- A weather hood over the satellite aerial on a drone's tail. Radio signals must pass through it.
- Datum: centre of the aerial on the deck, z up.
- Inside: a receiver, 35 mm across, up to z 9; then a helical aerial, 27 mm across, from z 22 to 66.
- Deck: four M3 threaded inserts at (±22, ±11).
- Room above the deck: 116 mm.
- Load: a knock of 20 N sideways at the top.
- Sun, showers, 0 to 40 °C. It comes off for service.
- 300 a year.

Metal would screen the aerial, so the hood is ASA, which also stands sun. It is printed upright on its foot.

The shape follows what is inside. The foot is 42 mm across and clears the receiver by 2.3 mm all round. Above a shoulder the hood narrows to 33 mm, which leaves 1.8 mm round the aerial. It ends at 81 mm.

Inside, the roof closes as a cone of about 47 degrees, so it prints without support. Walls of 1.2 mm are enough: 20 N at the top gives about 1 MPa at the foot.

The 4 mm flange has four ears with 4.5 mm bores for metal sleeves, so the screws don't clamp the plastic. The foot flares into the flange, and spot faces of 7.1 mm cut through the flare give the screw heads a flat seat.

The model, in build123d:

```python
"""Mast."""

from build123d import *

WALL, THIN_WALL = 1.8, 1.2  # the roof; the sides
SLEEVE_D = 4.5
MAST_H = 81
MAST_D = 33
MAST_FOOT_D = 42
MAST_SHOULDER = (38, 51)
MAST_FLANGE_T = 4
MAST_FLARE, SPOT_FACE_D = (1, 7), 7.1  # the foot blends into its flange: how far out, how high
MAST_EARS = [(sx * 22, sy * 11) for sx in (1, -1) for sy in (1, -1)]
EAR_R = 4
LOW = (Align.CENTER, Align.CENTER, Align.MIN)
ABOUT_Z = Plane.XZ


def outline(corners, mirrored=False):
    """A face through corners (x, y) or (x, y, radius); mirrored: they are the half at +x."""
    corners = [(*c, 0)[:3] for c in corners]
    if mirrored:
        corners += [(-x, y, r) for x, y, r in reversed(corners)]
    if sum(a[0] * b[1] - b[0] * a[1] for a, b in zip(corners, corners[1:] + corners[:1])) < 0:
        corners.reverse()
    with BuildSketch() as sketch:
        Polygon(*[c[:2] for c in corners], align=None)
        for x, y, r in corners:
            if r:
                fillet(sketch.vertices().sort_by_distance((x, y, 0))[0], r)
    return sketch.sketch


def blended(sketch, radius):
    """The sketch with its inside corners rounded."""
    with BuildSketch() as result:
        add(sketch)
        offset(amount=radius)
        offset(amount=-radius)
    return result.sketch


def turned(profile):
    """A solid about z from corners (radius, z)."""
    with BuildPart() as part:
        revolve(ABOUT_Z * outline(profile), Axis.Z)
    return part.part


def mast_flange():
    with BuildSketch() as flange:
        Circle(MAST_FOOT_D / 2 + 1)
        for x, y in MAST_EARS[:2]:
            SlotCenterPoint((0, 0), (x, y), 2 * EAR_R)
        add(blended(flange.sketch_local, 3), mode=Mode.REPLACE)
    return flange.sketch


foot, top, (low, high) = MAST_FOOT_D / 2, MAST_D / 2, MAST_SHOULDER
with BuildPart() as mast:
    extrude(mast_flange(), MAST_FLANGE_T)
    add(turned([(0, 0), (foot + MAST_FLARE[0], 0), (foot + MAST_FLARE[0], MAST_FLANGE_T), (foot, MAST_FLANGE_T + MAST_FLARE[1], 20), (foot, low, 18), (top, high, 12), (top, MAST_H, 2), (0, MAST_H)]))
    add(turned([(0, 0), (foot - THIN_WALL, 0), (foot - THIN_WALL, low - 0.3, 16), (top - THIN_WALL, high - 0.3, 14), (top - THIN_WALL, MAST_H - 15), (3, MAST_H - WALL), (0, MAST_H - WALL)]), mode=Mode.SUBTRACT)
    with Locations(*[(x, y, MAST_FLANGE_T) for x, y in MAST_EARS]):
        Hole(SLEEVE_D / 2, MAST_FLANGE_T)
        Cylinder(SPOT_FACE_D / 2, 2 * MAST_FLARE[1], align=LOW, mode=Mode.SUBTRACT)

result = mast.part
```
